- Closes a toy's hollow foot from below and carries its one-way roller. Two per toy, 200,000 a year.
- Datum: the sole's underside, below the roller's axis; x forward, y up, z across, in mm.
- Foot: 86 long and 60 wide, a heel and three toes, with 1.5 walls. Posts for 2.2 screws end at y = 4.4, at (x, z) = (-22, 0), (12, ±15.5). Ribs hold the roller's axle down from y = 2.03.
- Roller: 15 in diameter, 10 wide, axis at y = 1, on a loose pin 2 × 24.
- Pawl: 4 wide, on a pivot 2.2 in diameter and 8.4 long at x = -12.5, y = 9.5. It is dropped in from above and pushes back with up to 24 N. Its hub is 4 in diameter, and a rib of the foot at y = 11.8 keeps it from rising out.
- A child may push the foot backwards with 20 N.
- Hard floors; nothing but the roller may touch.

Everything should drop in from above before the foot closes over it, so pins lie in open slots. An ABS injection moulding does this without slides.

The plate is 1.6 mm thick and follows the foot's outline with about 0.5 mm of gap. The axle lies level with the plate, so two half-round housings bulge 2 mm below it and leave 4.5 mm to the floor. They hold the pin in a 2.05 mm slot along 13.4 mm in all. A push backwards loads it with 44 N, the child's 20 N and the pawl's 24 N, which is light: 44 / (13.4 × 1.6) = 2 MPa. The housings' radius is 2.6 mm, which leaves 1.6 mm beside the slot and 2 mm below it. At 4.6 mm they would be up to 4 mm thick, 2.5 times the plate, and would sink and slow the moulding. The window clears the roller by 0.8 mm in front and behind and by 0.3 mm at the sides.

Two forks carry the pawl, each 1.6 mm thick and 5.8 mm long. Each takes 12 N, hardest on the 2 mm prong behind the pivot's slot. The pawl can rise 0.3 mm to the foot's rib, so the lever is 1.5 mm: 12 × 1.5 × 6 / (1.6 × 2²) = 17 MPa. A 1.4 mm prong, like the one in front of the slot, would bear 12 × 1.5 × 6 / (1.6 × 1.4²) = 34 MPa. That is too near the 40 MPa or so at which ABS yields, and the slot's corner is sharp. The screw heads sit in wells, about 1 mm above the underside.

CAD program (CadQuery, mm):

```python
"""Sole."""

import math
import cadquery as cq

HEEL = [(-42, 3.5, -42, -3.5, 3, 0.5, 2.4, 2.4, 0), (-40.6, 7.5, -40.6, -7.5, 11, 0.5, 2.4, 2.4, 0), (-37, 11, -37, -11, 24, 0.5, 2.6, 2.6, 0), (-31, 13.5, -31, -13.5, 36, 0.5, 2.6, 2.6, 0),
        (-20, 16.5, -20, -16.5, 41, 0.5, 2.1, 2.1, 0), (-10, 18.5, -10, -18.5, 31.5, 0.5, 2.0, 2.0, 0), (0, 19.5, 0, -19.5, 18, 0.5, 2.4, 2.4, 0), (14, 20, 14, -20, 13, 0.5, 3.0, 3.0, 0), (19, 18, 19, -18, 8, 0.5, 3.0, 3.0, 0)]
MIDDLE_TOE = [(-16, 4, -16, -4, 26, 0.5, 2.6, 2.6, 0), (-8, 6.5, -8, -6.5, 29, 0.5, 2.6, 2.6, 0), (3, 7.5, 3, -7.5, 24.5, 0.5, 2.6, 2.6, 0), (16, 8.2, 16, -8.2, 23.5, 0.5, 2.7, 2.7, 0), (27, 8.4, 27, -8.4, 25, 0.5, 2.7, 2.7, 0),
              (31, 7.8, 31, -7.8, 23.5, 0.5, 2.7, 2.7, 0), (32, 5.6, 32, -5.6, 19.5, 0.5, 2.6, 2.6, 0), (38, 4.8, 38, -4.8, 16, 0.5, 2.4, 2.4, 0), (42, 3.4, 42, -3.4, 10, 0.5, 2.2, 2.2, 0), (44, 1.8, 44, -1.8, 2.5, 0.5, 2.0, 2.0, 0)]
SIDE_TOE = [(-26, 9, -25, 2, 20, 0.5, 2.6, 2.6, 0), (-19, 14, -16, 1, 26, 0.5, 2.6, 2.6, 0), (-10, 19, -5, 3, 24.5, 0.6, 2.4, 2.8, 0), (3, 24.5, 8, 7, 22, 0.5, 2.8, 2.8, 0), (15, 29, 20, 13, 24, 0.5, 2.8, 2.8, 0),
            (19.5, 30, 24, 15.5, 23, 0.5, 2.7, 2.7, 0), (21.2, 28.4, 24.4, 18, 19.5, 0.5, 2.6, 2.6, 0), (27, 28.4, 29.4, 20, 16, 0.5, 2.4, 2.4, 0), (31, 27.6, 32.6, 22, 10, 0.5, 2.2, 2.2, 0), (33.2, 26.8, 34, 23.6, 2.5, 0.5, 2.0, 2.0, 0)]
FOOT_WALL = 1.5
DRAFT = 0.6
SMALL_CLEAR, SMALL_WELL, SMALL_FLOOR = 2.5, 4.7, 1.5
WELL_WALL = 1.1
PIN_D = 2
PIN_HOLE = 2.05
ROLLER_D = 15
ROLLER_W = 10
ROLLER_UP = 1
ROLLER_AXLE = 24
SOLE_T, SOLE_BOSS, SOLE_SCREWS, HOUSING_R, HOUSING_END = 1.6, 4.4, [(-22, 0), (12, -15.5), (12, 15.5)], 2.6, 14.5
PAWL_AT = (-12.5, 9.5)
PAWL_W = 4
PAWL_PIN = 2.2


def running(steps):
    """The running total of the steps, from 0."""
    run = [0]
    for step in steps:
        run.append(run[-1] + step)
    return run


def bisect(run, s):
    """How many values of a rising list are not above s."""
    return sum(v <= s for v in run)


def eased(rows, step, multiple=2):
    """Rows at even steps, on curves that pass through the given ones and never overshoot them."""
    gaps = [math.hypot((math.dist(a[:2], b[:2]) + math.dist(a[2:4], b[2:4])) / 2, 0.7 * (b[4] - a[4])) for a, b in zip(rows, rows[1:])]
    rates = [[(v - u) / h for u, v in zip(a, b)] for a, b, h in zip(rows, rows[1:], gaps)]
    slopes = [rates[0], *([2 * p * q / (p + q) if p * q > 0 else 0 for p, q in zip(a, b)] for a, b in zip(rates, rates[1:])), rates[-1]]
    run, count, out = running(gaps), max(round(sum(gaps) / step / multiple), 3) * multiple, []
    for i in range(count + 1):
        s = run[-1] * i / count
        k = min(bisect(run, s), len(gaps)) - 1
        t, h = (s - run[k]) / gaps[k], gaps[k]
        out.append([(1 + 2 * t) * (1 - t) ** 2 * a + t * (1 - t) ** 2 * h * p + t * t * (3 - 2 * t) * b + t * t * (t - 1) * h * q
                    for a, b, p, q in zip(rows[k], rows[k + 1], slopes[k], slopes[k + 1])])
    return out


def inset(rows, wall):
    """The rows of the room that a wall leaves inside a body. A low crest stays solid."""
    fine, out = eased(rows, 0.4), []
    widest = [(r[0] + (r[2] - r[0]) * r[5], r[1] + (r[3] - r[1]) * r[5]) for r in fine]
    across = [cq.Vector(r[2] - r[0], r[3] - r[1]).normalized() for r in fine]
    run = running(abs(u.x * (b[1] - a[1]) - u.y * (b[0] - a[0])) for a, b, u in zip(widest, widest[1:], across))
    for i in range(401):
        s = wall + (run[-1] - 2 * wall) * i / 400
        k = bisect(run, s) - 1
        r = [a + (b - a) * (s - run[k]) / (run[k + 1] - run[k]) for a, b in zip(fine[k], fine[k + 1])]
        a, b, u = fine[max(k - 5, 0)], fine[min(k + 6, len(fine) - 1)], cq.Vector(r[2] - r[0], r[3] - r[1]).normalized()
        top, bottom = (wall / max(abs(u.cross(cq.Vector(b[j] - a[j], b[j + 1] - a[j + 1]).normalized()).z), 0.3) for j in (0, 2))
        top, length = top + min(r[8], 3), math.dist(r[:2], r[2:4])
        width = min(q[4] - math.sqrt(wall ** 2 - (t - s) ** 2) for q, t in zip(fine, run) if abs(t - s) < wall)
        if width > 1 and length - top - bottom > 3:
            out.append((r[0] + u.x * top, r[1] + u.y * top, r[2] - u.x * bottom, r[3] - u.y * bottom, width))
    return [*out[:-2:3], out[-1]]


def rim(rows, wall, y0, y1):
    """A slab from y0 to y1 with the outline of that room on the parting."""
    lines = eased(inset(rows, wall), 3.5)
    first, second = ([(r[i], r[i + 1]) for r in lines] for i in (0, 2))
    return (
        cq.Workplane("XZ", origin=(0, y0, 0))
        .moveTo(*first[0])
        .spline(first[1:], includeCurrent=True)
        .lineTo(*second[-1])
        .spline(second[-2::-1], includeCurrent=True)
        .close()
        .extrude(y0 - y1)
    )


def block(x0, x1, z0, z1, y0, y1, r=0.3):
    """A straight block from y0 to y1 with rounded upright edges."""
    return (
        cq.Workplane("XY")
        .box(x1 - x0, y1 - y0, z1 - z0, centered=False)
        .edges("|Y")
        .fillet(r)
        .translate((x0, y0, z0))
    )


def post(at, d, y0, y1, draft=DRAFT):
    """A round post that is d across at y0."""
    plane, high = cq.Plane((at[0], y0, at[1]), xDir=(0.6, 0, 0.8), normal=(0, y1 - y0, 0)), abs(y1 - y0)
    if draft:
        solid = cq.Solid.makeCone(d / 2, d / 2 + high * math.tan(math.radians(draft)), high)
    else:
        solid = cq.Solid.makeCylinder(d / 2, high)
    return solid.moved(plane.location)


def hole(at, d, y0, y1):
    return post(at, d, y0, y1, 0)


def fork(x0, x1, z0, z1, top, foot, r=0.3):
    """A rounded block that widens from its top down to its foot by the draft."""
    high = top - foot
    grow = high * math.tan(math.radians(DRAFT))
    upper = cq.Sketch().rect(x1 - x0, z1 - z0).vertices().fillet(r).reset()
    lower = cq.Sketch().rect(x1 - x0 + 2 * grow, z1 - z0 + 2 * grow).vertices().fillet(r + grow).reset()
    return (
        cq.Workplane("XZ", origin=((x0 + x1) / 2, top, (z0 + z1) / 2))
        .placeSketch(upper, lower.moved(cq.Location(cq.Vector(0, 0, high))))
        .loft(ruled=True)
    )


def toes():
    """The rows of the three toes."""
    return [MIDDLE_TOE, SIDE_TOE, [(r[2], -r[3], r[0], -r[1], r[4], 1 - r[5], *r[6:]) for r in SIDE_TOE]]


inside = FOOT_WALL + 0.55
sole = rim(HEEL, inside, 0, SOLE_T)
for rows in toes():
    sole = sole.union(rim(rows, inside, 0, SOLE_T))

# the two housings of the axle
straight = HOUSING_END - HOUSING_R
diagonal = HOUSING_R * math.sqrt(0.5)
housings = (
    cq.Workplane("YZ", origin=(0, 0.6, 0))
    .moveTo(0, -HOUSING_END)
    .threePointArc((-diagonal, -straight - diagonal), (-HOUSING_R, -straight))
    .lineTo(-HOUSING_R, straight)
    .threePointArc((-diagonal, straight + diagonal), (0, HOUSING_END))
    .close()
    .revolve(360, (0, 0, 0), (0, 1, 0))
)
sole = (
    sole.union(housings)
    .cut(block(-8, 8, -20, 20, SOLE_T, 10))
    .cut(block(-ROLLER_D / 2 - 0.8, ROLLER_D / 2 + 0.8, -ROLLER_W / 2 - 0.3, ROLLER_W / 2 + 0.3, -6, 3))
    .cut(block(-PIN_HOLE / 2, PIN_HOLE / 2, -ROLLER_AXLE / 2 - 0.2, ROLLER_AXLE / 2 + 0.2, ROLLER_UP - PIN_D / 2 - 0.03, 3, 0.1))
)

for at in SOLE_SCREWS:
    sole = (
        sole.union(cq.Workplane(obj=post(at, SMALL_WELL + 2 * WELL_WALL, SOLE_BOSS, 1)))
        .cut(cq.Workplane(obj=post(at, SMALL_WELL, SOLE_BOSS - SMALL_FLOOR, -1)))
        .cut(cq.Workplane(obj=hole(at, SMALL_CLEAR, 0, SOLE_BOSS + 1)))
    )

for way in (-1, 1):  # the forks that carry the pawl, thicker behind its pivot, where it pushes
    z = way * (PAWL_W / 2 + 1.1)
    sole = sole.union(fork(PAWL_AT[0] - 3.2, PAWL_AT[0] + 2.6, z - 0.8, z + 0.8, PAWL_AT[1] + 1.6, 1))
sole = sole.cut(block(PAWL_AT[0] - PAWL_PIN / 2 - 0.1, PAWL_AT[0] + PAWL_PIN / 2 + 0.1, -6, 6, PAWL_AT[1] - PAWL_PIN / 2 - 0.1, 15, 0.1))

result = sole
```
